Twelve coils stand in a ring in a servo motor's stator. One end of each must be joined to a common star point, inside the resin behind the windings.

- The coils end on 0.8 mm square pins, parallel to the axis, on a radius of 40.5 mm. The star pins are at 21° and every 30° from there; the phase pins at 9° and every 30° must not be touched.
- The conductor lies on a flat plastic ring. The pins stand 4.5 mm above it, and three phase conductors with insulation share that height.
- The insulation above covers radii from 30 to 36.5 mm.
- Two sensor leads pass at 38 mm radius, at 60°.
- Each coil carries up to 6.75 A at peak. The coils follow in the order U, V, W.
- It is soldered, then potted; up to 155 °C.
- 5,000 a year.

A flat stamping reaches all twelve pins in one piece and takes little height. Copper strip 0.8 mm thick carries the current and solders well.

The band runs from 31.5 to 35 mm radius, so the insulation overlaps it by 1.5 mm on each side. Three neighbouring coils' currents add up to nothing, so no stretch of band carries more than about one coil's 6.75 A. Over 3.5 × 0.8 = 2.8 mm² that is 2.4 A/mm².

From the band, twelve arms 3 mm wide run out to the star pins. A wide disc would be simpler, but it would cover the phase pins and the sensor leads. Each arm ends in an eye with a 1.3 mm hole. The pin is 1.13 mm across its corners, so it enters freely, and solder fills the space along its flats.

The part in CadQuery (millimetres):

```python
"""Star ring."""

import cadquery as cq

TEETH, FIRST_TOOTH = 12, 15
COIL_PIN_AT = 40.5
COIL_PIN_ANGLE = 6
BAND_IN, BAND_OUT, BAND_T, EYE_D, EYE_HOLE = 31.5, 35, 0.8, 3, 1.3  # conductor rings

middle = (BAND_IN + BAND_OUT) / 2
first_eye = FIRST_TOOTH + COIL_PIN_ANGLE

# soldering eyes, each on a tab that starts in the middle of the band
eyes = (
    cq.Workplane("XY")
    .polarArray((COIL_PIN_AT + middle) / 2, first_eye, 360, TEETH)
    .slot2D(COIL_PIN_AT - middle + EYE_D, EYE_D)
    .polarArray(COIL_PIN_AT, first_eye, 360, TEETH)
    .circle(EYE_HOLE / 2)
    .extrude(BAND_T)
)

ring = (
    cq.Workplane("XY")
    .circle(BAND_OUT)
    .circle(BAND_IN)
    .extrude(BAND_T)
    .union(eyes)
)

result = ring
```
